Design the partition between the two halves of a small robot's body. It locates both shells and keeps two gearboxes from moving back.

Measure x from the midline, h up from the lower end and d back from the face. The front shell's rim lies at d 21 and the rear shell's at d 23.5. Both are 39.8 × 60 mm with 4.2 mm corners, and each has a rebate 1 mm deep that starts 0.95 mm inside its outline. The gearboxes end at d 20.8.

A circuit board lies behind, its front at d 23.55, with solder joints standing 0.8 mm forward. Its lower edge reaches down to h 1.15. It needs support against plugs being pushed in. Two screw heads, 3.8 mm wide and 1.7 mm high, stand forward of it at x ±14.9, h 29.

Three 2 mm screws cross the joint at x ±16, h 3.9 and x 0, h 56.7. Indoor use by children; 30,000 a year.

The two rims fix a plate 2.5 mm thick. It shows as a band round the body, so I mould it in ABS like the shells.

A solid plate would touch the board's solder joints. I sink the rear by 1.3 mm, which leaves a 1.2 mm floor and 0.55 mm over the joints. Full height remains along the edge, round the three screw holes and on three small rests, which stop 0.05 mm short of the board and back it up. Two 4.3 mm holes clear the screw heads.

A lip 0.95 mm wide and 0.9 mm high on each face enters the shells' rebates with 0.1 mm of play at the side and end. It locates the halves and keeps out coarse dirt. Both lips break off round the screws. The rear one also stops below h 10, where it would run into the board's lower edge.

The flat front lies 0.2 mm behind the gearboxes. The lid parts at that face and is fed at its lower end.

The model, in CadQuery:

```python
"""Black lid."""

import cadquery as cq

WIDTH, LENGTH, CORNER_R = 39.8, 60, 4.2
DRAFT = 1
FINE_DRAFT = 0.6
GREY_D = 21
LID_D = 23.5
RIB, FLOOR = 1.1, 1.2
LIP_W, LIP_T, LIP_PLAY = 0.95, 1, 0.1
CLEAR = 2.3
BOSS = 4
WELL = 4.3
POSTS = [(-16, 3.9), (16, 3.9), (0, 56.7)]  # close the base
MAIN_SCREWS = [(side * 14.9, 29) for side in (-1, 1)]
BOARD_RESTS = [(-13.5, 49.5), (13.5, 49.5), (0, 11)]  # on the lid, in front of the main board
CELL_H = 9


def at_d(d):
    """The workplane at depth d, drawn in x and h; its normal points to the face."""
    return cq.Workplane("XZ", origin=(0, d, 0))


def rim(inset=0):
    """The outline of the base, seen from the face."""
    return (
        cq.Sketch()
        .push([(0, LENGTH / 2)])
        .rect(WIDTH - 2 * inset, LENGTH - 2 * inset)
        .reset()
        .vertices()
        .fillet(CORNER_R - inset)
    )


def lip(d, length):
    """The lip along the rim, interrupted at the posts."""
    return (
        at_d(d).placeSketch(rim(LIP_W + LIP_PLAY)).extrude(length)
        .cut(at_d(d).placeSketch(rim(2 * LIP_W + LIP_PLAY)).extrude(length))
        .cut(at_d(d).pushPoints(POSTS).circle(2.5 * BOSS / 2).extrude(length))
    )


# The plate narrows towards the back; its outline is drawn from the top end down
back = cq.Plane(origin=(0, GREY_D, LENGTH), xDir=(1, 0, 0), normal=(0, 1, 0))
plate = cq.Workplane(back).placeSketch(rim()).extrude(LID_D - GREY_D, taper=FINE_DRAFT)

# The well leaves the posts and board rests standing, wider at the floor
well_depth = LID_D - GREY_D - FLOOR
well = (
    at_d(LID_D)
    .placeSketch(rim(2 * LIP_W + 2 * LIP_PLAY))
    .extrude(well_depth, taper=DRAFT)
    .cut(at_d(LID_D).pushPoints(POSTS).circle(WELL / 2 + RIB).extrude(well_depth, taper=-DRAFT))
    .cut(at_d(LID_D).pushPoints(BOARD_RESTS).circle(RIB).extrude(well_depth, taper=-DRAFT))
)

back_lip = lip(LID_D, LIP_PLAY - LIP_T).cut(
    at_d(LID_D)
    .center(0, (CELL_H + 1) / 2)
    .rect(2 * WIDTH, CELL_H + 1)
    .extrude(LIP_PLAY - LIP_T)
)

result = (
    plate.cut(well)
    .union(lip(GREY_D, LIP_T - LIP_PLAY))
    .union(back_lip)
    .cut(at_d(LID_D).pushPoints(POSTS).circle(CLEAR / 2).extrude(LID_D - GREY_D))
    .cut(at_d(LID_D).pushPoints(MAIN_SCREWS).circle(WELL / 2).extrude(LID_D - GREY_D))
)
```
